A chain sheave at the top of a truck's mast runs on a ball bearing between two cheeks. It needs a pin that fitters can draw out when the bearing wears.

- Bearing: bore 35, width 27, centred within 1.5 mm between the cheeks.
- Cheeks: 12 thick, 36 apart, with reamed 35 H7 holes.
- Load: 19.4 kN across the pin, always downward, rising and falling with each lift.
- On the inner side a hose sheave turns only 6 mm from the cheek. The nearest fixed boss begins 28 mm from the pin's axis.
- The outer side is open. An 8 mm thick washer, 46 across, with a countersunk M8 x 20 screw is available there.
- Dry indoor use, 600 pins a year.

The bearing fixes the diameter, so I first check that it is enough. With supports 48 mm apart and the load spread over 27 mm, the moment is 19.4 / 4 × (48 - 13.5) = 167 N m. On a 35 mm pin that is 40 MPa, little for 42CrMo4 under repeated load.

The real problem is holding it axially beside the hose sheave. A screw head would use up the 6 mm. A clip would just go in, with a groove of 1.6 mm and 3 mm of pin beyond it, but these 4.6 mm save hardly anything over a solid head, and it is one more loose part beside the sheave. A turned head 5 mm thick leaves 1 mm, and its 44 mm diameter stays 6 mm clear of the boss.

The shank is 60 mm long and ends level with the outer cheek. The washer closes that side, on an M8 thread 18 mm deep. Removing one screw frees the pin toward the middle once the hose sheave is off.

It is turned to 34.97 mm, a sliding fit in bearing and cheeks, with a 1 mm chamfer to start it, then blackened.

The part in build123d (millimetres):

```python
"""Sheave pin."""

from build123d import *

DOWN = (0, 0, -1)
BEARING_BORE = 35
SHEAVE_CHEEK_T = 12
STACK_W = 36


def frame(origin, z_dir, x_dir=None):
    return Location(Plane(origin, x_dir=x_dir or ((0, 1, 0) if abs(z_dir[0]) > 0.5 else (1, 0, 0)), z_dir=z_dir))


def shape(*corners, mode=Mode.ADD):
    Polygon(*corners, align=None, mode=mode)


def boss(d, start, way, length, mode=Mode.ADD):
    with Locations(frame(start, way)):
        Cylinder(d / 2, length, align=(Align.CENTER, Align.CENTER, Align.MIN), mode=mode)


def bore(d, start, way, length):
    boss(d, start, way, length, Mode.SUBTRACT)


def half_section(*corners):
    """Radius and height of each corner, for a revolve about z."""
    with BuildSketch(Plane.XZ) as section:
        shape(*corners)
    return section.sketch


PIN_R = BEARING_BORE / 2 - 0.015
SHEAVE_PIN_L = STACK_W + 2 * SHEAVE_CHEEK_T

with BuildPart() as part:
    revolve(half_section((0, -5), (21.5, -5), (22, -4.5), (22, 0), (PIN_R, 0), (PIN_R, SHEAVE_PIN_L - 1), (PIN_R - 1, SHEAVE_PIN_L), (0, SHEAVE_PIN_L)), Axis.Z)
    bore(8, (0, 0, SHEAVE_PIN_L), DOWN, 18)

result = part.part
```
